- Job: set the distance between a worm and its wheel by up to 0.12 mm either way, then be clamped solid.
- It lies between the stage's base and the worm housing. Datum: the point on the base's flat face midway between the two M6 screws, x along it. The housing's face slopes 1:40 to it, 6.0 mm away at x = 0 and further toward +x.
- The housing covers x = -64 to +64. Beyond it a pocket in the base, 9 mm wide, runs straight to x = 83. Heights are from the crossing screws' axes; the room runs from -12 mm (the bench) to +9.5 mm.
- At height 0 two M6 screws (x = ±53) and two 4 mm dowels (x = ±30) cross the gap.
- At the +x end, 4 mm from the base's face, an M4 screw pulls at height -4.5 mm and another pushes at +4.5 mm.
- The worm pushes the housing away with 81 N, or 440 N in a stall.
- Grease nearby. 400 a year.

A slope of 1:40 turns 5 mm of sliding into 0.125 mm of worm movement, so the part is a long wedge that can travel 5 mm each way.

It runs from x = -64 to +78, which leaves that travel in the straight part of the pocket. It is 6 mm thick at x = 0, 4.4 mm at the thin end and 7.95 mm at the thick end, and 18 mm high. Pulling it toward the thick end brings a thinner section between the faces, and the worm moves toward the wheel.

Four slots let it slide past the screws and dowels. Their end centres are 10 mm apart, 6.6 mm wide for the M6 screws and 4.5 mm for the dowels.

The thick end has an M4 thread 15 mm deep for the pulling screw. The pushing screw bears on the plain face above it. C45 steel, milled and blackened, stands that point load and the clamping better than aluminium would.

The model, in FreeCAD:

```python
"""Mesh gib. Drawn toward its thick end, it lets the worm into the wheel; the housing's screws then clamp it."""

from math import radians, tan

import FreeCAD as App
import Part
from FreeCAD import Vector

PITCH = {2: 0.4, 3: 0.5, 4: 0.7, 6: 1.0}
CLEAR = {2: 2.4, 3: 3.4, 4: 4.5, 6: 6.6}
POINT = 140  # carbide drills
NOTCH_Y = -83
HOUSING_X = 64
SIDE_X = 53
SIDE_Z = 12
DOWEL_X = 30
GIB_T, GIB_TAPER, GIB_H, GIB_END, GIB_TRAVEL, GIB_TAP = 6, 40, 18, 78, 5, 15
GIB_Y = NOTCH_Y - 4
DRAW_Z = SIDE_Z - 4.5


def drilled(d, depth):
    """A drilled hole with its point, below z = 0."""
    down = Vector(0, 0, -1)
    bore = Part.makeCylinder(d / 2, depth, Vector(0, 0, 0), down)
    point = Part.makeCone(d / 2, 0, d / 2 / tan(radians(POINT / 2)), Vector(0, 0, -depth), down)
    return bore.fuse(point)


def pilot_depth(m, depth):
    return depth + 2 * PITCH[m]


def tapped(m, depth):
    """A blind tapped hole with its pilot, below z = 0."""
    thread = Part.makeCylinder(m / 2, depth, Vector(0, 0, -depth))
    return drilled(m - PITCH[m], pilot_depth(m, depth)).fuse(thread).removeSplitter()


def gib_thickness(x):
    return GIB_T + x / GIB_TAPER


def wedge(start, end):
    """The gib from x = start to end; y = 0 lies on the base."""
    z = -GIB_H / 2
    corners = [
        Vector(start, -gib_thickness(start), z),
        Vector(end, -gib_thickness(end), z),
        Vector(end, 0, z),
        Vector(start, 0, z),
    ]
    return Part.Face(Part.makePolygon(corners + corners[:1])).extrude(Vector(0, 0, GIB_H))


def slot(x, w):
    """A slot of width w along x, through the gib from its base."""
    r = w / 2
    left, right = x - GIB_TRAVEL, x + GIB_TRAVEL
    a, b = Vector(left, 0, -r), Vector(right, 0, -r)
    c, d = Vector(right, 0, r), Vector(left, 0, r)
    profile = Part.Wire([
        Part.LineSegment(a, b).toShape(),
        Part.Arc(b, Vector(right + r, 0, 0), c).toShape(),
        Part.LineSegment(c, d).toShape(),
        Part.Arc(d, Vector(left - r, 0, 0), a).toShape(),
    ])
    return Part.Face(profile).extrude(Vector(0, -gib_thickness(GIB_END), 0))


GIB_SLOTS = [(s * x, w) for s in (-1, 1) for x, w in ((SIDE_X, CLEAR[6]), (DOWEL_X, CLEAR[4]))]

gib = wedge(-HOUSING_X, GIB_END)
for x, w in GIB_SLOTS:
    gib = gib.cut(slot(x, w))

draw_hole = tapped(4, GIB_TAP)
draw_hole.Placement = App.Placement(
    Vector(GIB_END, GIB_Y - NOTCH_Y, DRAW_Z - SIDE_Z),
    App.Rotation(Vector(0, 0, 1), Vector(1, 0, 0)),
)
gib = gib.cut(draw_hole)

result = gib.removeSplitter()
Part.show(result)
```
